Inside the belt loop of a small cross-belt deck, two beams join the end plates and carry the sheet beds on which the belt slides. Design the beam, 2,000 a year.

The datum is the deck's middle, at the height of the rollers' axes. The end plates' inner faces are at y ±217. For each beam they have two 5.5 mm holes, at x 114.5 and 11 mm above and below the datum. The beds' side flanges hang down outside the beam, with their inner faces at x 121. They have 4.5 mm holes at datum height, at y ±29.5 and ±169.5.

Between the beds' top sheet and the belt's return run, the beam may use 22 mm above and below the datum. When a parcel leaves over the side, nearly all of its 100 N can rest on one beam. The end plates must stay square to each other, or the belt runs off.

The section is the same all along and the year's need is some 870 m, so a profile of our own in 6063 is worthwhile. It is sawn, then faced to 434 mm, because the two beams' equal length keeps the end plates square.

The profile is a channel 36 mm high. Its 4 mm web stands at x 121, flat against the beds' flanges, and takes four M4 threads for them. Two bosses, 13 mm high, run along the top and bottom, each with a 4.2 mm port at the end plate's hole. At the ends the ports are tapped M5, 16 mm deep, so no hole has to be drilled lengthways. Two bolts at each end, 22 mm apart, keep the beam from twisting.

The bosses also put metal where it stiffens. With about 42,000 mm⁴, 100 N in the middle bend the beam by only 0.06 mm. Corners are rounded 1.5 mm for the extrusion die.

CAD program (build123d, mm):

```python
"""Cross member. Here z runs along the beam and y points up; the origin lies at the datum's height, at the brief's x 114.5."""

from build123d import *

PLATE_Y = 217
MEMBER_X, MEMBER_H, MEMBER_WEB, PORT_X, PORT_Z, PORT_BOSS = 121, 36, 4, 114.5, 11, 13
BED_Y = 99.5
BED_SCREW_Y = 70
M5_DEEP = 16
PORT_D = 4.2
BED_SCREWS_Y = [way * BED_Y + y for way in (-1, 1) for y in (-BED_SCREW_Y, BED_SCREW_Y)]


def member_section(port):
    """An extruded channel with a screw port in each of its two bosses; x = 0 is the ports' line."""
    back = MEMBER_X - PORT_X
    with BuildSketch() as section:
        with Locations((back, 0)):
            Rectangle(MEMBER_WEB, MEMBER_H, align=(Align.MAX, Align.CENTER))
            with GridLocations(0, MEMBER_H - PORT_BOSS, 1, 2):
                Rectangle(PORT_BOSS - 1, PORT_BOSS, align=(Align.MAX, Align.CENTER))
        fillet(section.vertices(), 1.5)
        with GridLocations(0, 2 * PORT_Z, 1, 2):
            Circle(port / 2, mode=Mode.SUBTRACT)
    return section.sketch


with BuildPart() as member:
    extrude(member_section(PORT_D), PLATE_Y, both=True)
    with Locations([(0, y, z) for y in (-PORT_Z, PORT_Z) for z in (-PLATE_Y, PLATE_Y)]):
        Hole(2.5, M5_DEEP)
    with Locations([Location((MEMBER_X - PORT_X, 0, z), (0, 90, 0)) for z in BED_SCREWS_Y]):
        Hole(2, MEMBER_WEB)

result = member.part
```
